- End wall of a mail box that rides high on a small robot; it should be light. Two per robot, 40 a year.
- Datum: the wall's inner face, on the centre line, at the top of the box floor; y across, z up.
- Floor: 266 mm wide; the wall stands on it and ends flush with its edges.
- Side walls: 9 mm boards, inner faces at |y| = 124, 290 mm high. Each ends in a tongue 4.5 mm thick, on its inner half, which reaches 4.2 mm past the datum face.
- Lid: 9 mm thick, 246.6 mm wide, top flush at z = 290; it reaches 3.8 mm past the datum face and rests on this wall.
- Load: 2 kg of mail pushes with 140 N in a bump.
- Indoors and dry paths; handled daily.

Plywood suits a light box with glued joints, and a router cuts every feature from one face. The board is 9 mm thick, to match the sides, and painted.

Two upright grooves, 4.6 mm wide and 4.5 mm deep, take the sides' tongues with 0.1 mm across and 0.3 mm at the bottom for glue. They place the sides without a jig and give a long glue line against the push of the mail. Along the top a rebate 9 mm high and 4.5 mm deep carries the lid flush, with 0.7 mm of play at its end.

Weight this high makes a robot easier to tip, so the inner face is pocketed 3.5 mm deep over 224 x 254 mm, which removes about 200 cm³. The remaining 5.5 mm is enough. The lid lies loose and doesn't hold the wall's top edge, so the panel is reckoned as a strip 254 mm high across the 248 mm between the sides: 140 N spread over the pocket bends it with about 3.7 MPa, a small part of plywood's strength. A full-thickness border stays for the joints and the lid.

The part in FreeCAD (millimetres):

```python
"""Box end, drawn lying on its outer face at z = 0: x runs across, y up from the box floor, and the inner face lies at z = 9."""

import FreeCAD as App
import Part
from FreeCAD import Vector

BOX_Y = 133
BOX_Z = 328
BOX_TOP = 630
BOX_FLOOR_T, BOARD_T = 12, 9


def block(x0, x1, y0, y1, z0, z1):
    """A box between the given faces."""
    return Part.makeBox(x1 - x0, y1 - y0, z1 - z0, Vector(x0, y0, z0))


WALL_Z = BOX_Z + BOX_FLOOR_T
WALL_H = BOX_TOP - WALL_Z
INSIDE_Y = BOX_Y - BOARD_T
TONGUE_T = BOARD_T / 2
GROOVE_W = BOARD_T / 2 + 0.1
GROOVE_DEEP = BOARD_T / 2
GROOVE_Y = INSIDE_Y + TONGUE_T / 2
END_RECESS, END_RECESS_DEEP = (2 * INSIDE_Y - 24, WALL_H - 36, 8), 3.5  # it takes weight off the top of the car

end = block(-BOX_Y, BOX_Y, 0, WALL_H, 0, BOARD_T)
for s in (1, -1):
    end = end.cut(block(s * GROOVE_Y - GROOVE_W / 2, s * GROOVE_Y + GROOVE_W / 2, 0, WALL_H, BOARD_T - GROOVE_DEEP, BOARD_T))
end = end.cut(block(-GROOVE_Y, GROOVE_Y, WALL_H - BOARD_T, WALL_H, BOARD_T - GROOVE_DEEP, BOARD_T))

width, height, radius = END_RECESS
recess = block(-width / 2, width / 2, (WALL_H - height) / 2, (WALL_H + height) / 2, BOARD_T - END_RECESS_DEEP, BOARD_T)
corners = [e for e in recess.Edges if abs(e.Length - END_RECESS_DEEP) < 1e-6]
end = end.cut(recess.makeFillet(radius, corners))

result = end.removeSplitter()
Part.show(result)
```
